Top of a milk drum's cover; both milk streams leave through it. Datum: the drum's underside, z = 0.

- Cover: 37 mm hole in a 50° cone, cut flat at z 56.2.
- Under the cover: a stack of cones, 17.2 mm thick, on the drum base's 50° cone. The three ribs on top reach inside this piece, up to z 59.7 at radius 14.5; clear them.
- Cream neck inside: 21.95 mm across, up to z 79, running out by up to 0.4 mm. Its 3 mm outlet is at z 76.5, at 180°.
- O-ring, 21.5 × 2.5, keeps skim milk below from cream above.
- Regulating screw: M5 × 0.5, radial, at z 63, 0°. Its 5.9 mm head is 2.6 long, lies flush at radius 20 and needs 1 mm of inward travel to a stop.
- Nut: seats at z 82; its 18.45 mm sleeve must centre this piece.
- Fixed spacer and spout round it: holes of 46 mm at z 67 and 35 mm at z 71; keep 1.5 mm clear.
- Load: 1,450 N of clamping, at 9,000 rpm.
- 3,000 a year, washed daily.

Several bores must share one axis, so I turn this from 304 bar, with spigot, bores and ring groove in one set-up. A 36.95 mm spigot centres it in the cover for welding. Its mouth is a 50° cone, 0.1 mm clear of the ribs.

Outside it is 40 mm across up to z 67, which gives the screw its length, then narrows to 28 mm at z 70 to pass the upper spout's hole.

The bore round the cream neck is 22.8 mm, 0.425 mm a side, just more than the run-out. The O-ring's groove is 25.75 mm across and 3.15 mm wide, which squeezes the ring by 24 %. The wall there is 1.1 mm: 1,450 N / 95 mm² = 15 MPa.

Above z 80 the bore closes to 18.5 mm and sits on the nut's sleeve with 0.025 mm a side.

The screw has a 6 mm counterbore, 3.6 mm deep, whose floor is the stop. A 5 mm window faces the cream outlet, with 1 mm to spare all round.

CAD program (CadQuery, mm):

```python
"""Cover neck."""

from math import cos, radians, tan
import cadquery as cq

SLOPE = 50
RISE, SLANT = tan(radians(SLOPE)), cos(radians(SLOPE))
DECK_Z = 12
CONE_FOOT_R = 32
FIT = 0.025
DISTRIBUTOR_T = 2.8
DISCS = 15
DISC_T = 0.4
DISC_GAP = 0.4
TOP_T = 1.2
RIB_D = 1.2
TOP_Z = 79
CREAM_Z = 76.5
COVER_T = 1.5
COVER_HOLE_R = 18.5
NECK_R, NECK_TOP_R, NECK_TOP, SKIM_ROOM_R, WINDOW_D = 20, 14, 82, 13.5, 5
NECK_BORE = 22.8  # 0.4 of play a side, for the run-out of the welded cream neck
NECK_GROOVE_D = 25.75
NECK_RING_W = 3.15
NECK_RING_Z = 70.5
SKIM_Z = 63
REGULATOR_D = 5
GLAND_D = 6
GLAND_DEPTH = 3.6
NUT_SLEEVE_D = 18.5


def on_cone(gap, r=None, z=None):
    """The point at radius r, or at height z, on the cone that stands off the drum base's cone by gap."""
    apex = DECK_Z + CONE_FOOT_R * RISE + gap / SLANT
    return (r, apex - r * RISE) if z is None else ((apex - z) / RISE, z)


OVER_STACK = DISTRIBUTOR_T + DISCS * (DISC_T + DISC_GAP)
UNDER_COVER = OVER_STACK + TOP_T + RIB_D
LAND_Z = on_cone(UNDER_COVER + COVER_T, COVER_HOLE_R + 0.8)[1]
NECK_FOOT = [(COVER_HOLE_R - FIT, LAND_Z - 0.8), (COVER_HOLE_R - FIT, LAND_Z), (NECK_R, LAND_Z)]  # a spigot centres the neck for welding
NECK_OUT = [(NECK_R, 67), (NECK_TOP_R, 70), (NECK_TOP_R, NECK_TOP)]
NECK_IN = [on_cone(UNDER_COVER + 0.1, z=NECK_FOOT[0][1]), on_cone(UNDER_COVER + 0.1, SKIM_ROOM_R), (SKIM_ROOM_R, 66), (NECK_BORE / 2, 68), (NECK_BORE / 2, TOP_Z + 1),
           (NUT_SLEEVE_D / 2, TOP_Z + 1), (NUT_SLEEVE_D / 2, NECK_TOP - 0.3), (NUT_SLEEVE_D / 2 + 0.3, NECK_TOP)]


def turned(profile):
    """The solid that a profile sweeps round the z axis."""
    return cq.Workplane("XZ").polyline(profile).close().revolve(360, (0, 0, 0), (0, 1, 0))


def drilled(d, depth):
    """A blind hole that ends in the drill's point."""
    return turned([(0, 1), (d / 2, 1), (d / 2, -depth), (0, -depth - 0.3 * d)])


groove = cq.Workplane("XY", origin=(0, 0, NECK_RING_Z)).circle(NECK_GROOVE_D / 2).extrude(NECK_RING_W / 2, both=True)
regulator = cq.Workplane("YZ", origin=(0, 0, SKIM_Z)).circle(REGULATOR_D / 2).extrude(NECK_R)
gland = drilled(GLAND_D, GLAND_DEPTH).rotate((0, 0, 0), (0, 1, 0), 90).translate((NECK_R, 0, SKIM_Z))
window = cq.Workplane("YZ", origin=(0, 0, CREAM_Z)).circle(WINDOW_D / 2).extrude(-NECK_R)

neck = (
    turned(NECK_FOOT + NECK_OUT + NECK_IN[::-1])
    .cut(groove)
    .cut(regulator)
    .cut(gland)
    .cut(window)
)

result = neck
```
